If air fails, a test head on a vertical slide must not sink more than 15 mm. A spring-driven pin on the head, 6 mm across, then drops into your part, which is fixed to the carriage. The head travels 152 mm, and the pin is at mid-height of the carriage at mid-stroke. Fully raised, the head must be held as well.

Measure outward from the floor of the carriage's channel. The channel's side wall, where you can fix the part, is 10.5 deep and stands 5.2 off the cylinder's body. The cylinder's slider fills the channel out to 19.5, and 33 mm above and below mid-height. The moving head's rear wall passes at 32.5. The pin's tip rests there when drawn back, and reaches in to 27.5; its axis lies 2 inside the plane of that side wall. The head's back plate fills the room from 20.5 to 32.5, but for a window that reaches 1.8 beyond that plane, and 151 above and below the pin.

Load on the pin: 190 N, head and a hand's push. 300 a year.

Sinking is limited by the pitch. At 10 mm the head drops 10 at most between notches, and 11 from the top end. I cut 14 notches, 7 wide and 4.5 deep, into a bar 145 long. That length lets the pin stand on the bar's end when the head is fully up.

The bar lies from 21.5 to 31.5, which clears the slider by 2 and the head by 1. In the back plate's window it keeps 1.8 at its side, and 151 - 76 - 72.5 = 2.5 at its end when the stroke ends. Two legs, 23 wide, start 36 from mid-height, pass the slider and lie on the channel's wall. Each has an M3 thread.

The lands between notches are 3 wide and 4 thick. 190 N acting 2.5 above the root bends them with 475 / 6 = 79 MPa, safe in C45. A flat 4 mm profile fits between wall and cylinder, and its outline comes straight off the laser. The cut hardens the edge of C45, so the two holes are left out there and drilled 2.5; then it is tapped and blackened.

The part in CadQuery (millimetres):

```python
"""Lock rack. Stands on two legs astride the slider, and reaches into the back plate's window.
x points outward, and the channel's floor is at x = 84.5; its side wall is at y = -18.2, and the carriage's mid-height at z = 0."""

import cadquery as cq

STROKE = 152
HEAD_OFFSET = 197
CYLINDER_X = -99
CYLINDER_W = 26
SLIDER = 36
LOCK_PIN = 6
RACK_T, RACK_X, RACK_PITCH, RACK_NOTCH, RACK_LEG, RACK_SCREW = 4, (-91, -81), 10, (7, 4.5), (36, 59), (90, 55)
RACK_SEAT, RACK_HALF = SLIDER / 2 + 0.2, (STROKE - LOCK_PIN - 1) / 2  # with the head up, the pin stands on the rack's end
LOCK_Y = RACK_T / 2 - RACK_SEAT
SIDES = (-1, 1)

CHANNEL_X = HEAD_OFFSET + CYLINDER_X - CYLINDER_W / 2 - 0.5
RACK_SCREWS = [(RACK_SCREW[0], s * RACK_SCREW[1]) for s in SIDES]

(back, tips), (wide, deep), count = [HEAD_OFFSET + x for x in RACK_X], RACK_NOTCH, int(2 * RACK_HALF / RACK_PITCH)
plane = cq.Plane(origin=(0, LOCK_Y, 0), xDir=(1, 0, 0), normal=(0, -1, 0))

legs = (
    cq.Workplane(plane)
    .pushPoints([((CHANNEL_X + back) / 2, s * sum(RACK_LEG) / 2) for s in SIDES])
    .rect(back - CHANNEL_X, RACK_LEG[1] - RACK_LEG[0])
    .extrude(RACK_T / 2, both=True)
)
notches = (
    cq.Workplane(plane)
    .center(tips, 0)
    .rarray(1, RACK_PITCH, 1, count)
    .rect(2 * deep, wide)
    .extrude(RACK_T / 2, both=True)
    .edges("|Y")
    .fillet(0.5)
)
screws = cq.Workplane(plane).pushPoints(RACK_SCREWS).circle(3 / 2).extrude(RACK_T, both=True)

rack = (
    cq.Workplane(plane)
    .center((back + tips) / 2, 0)
    .rect(tips - back, 2 * RACK_HALF)
    .extrude(RACK_T / 2, both=True)
    .union(legs)
    .cut(notches)
    .cut(screws)
)

result = rack
```
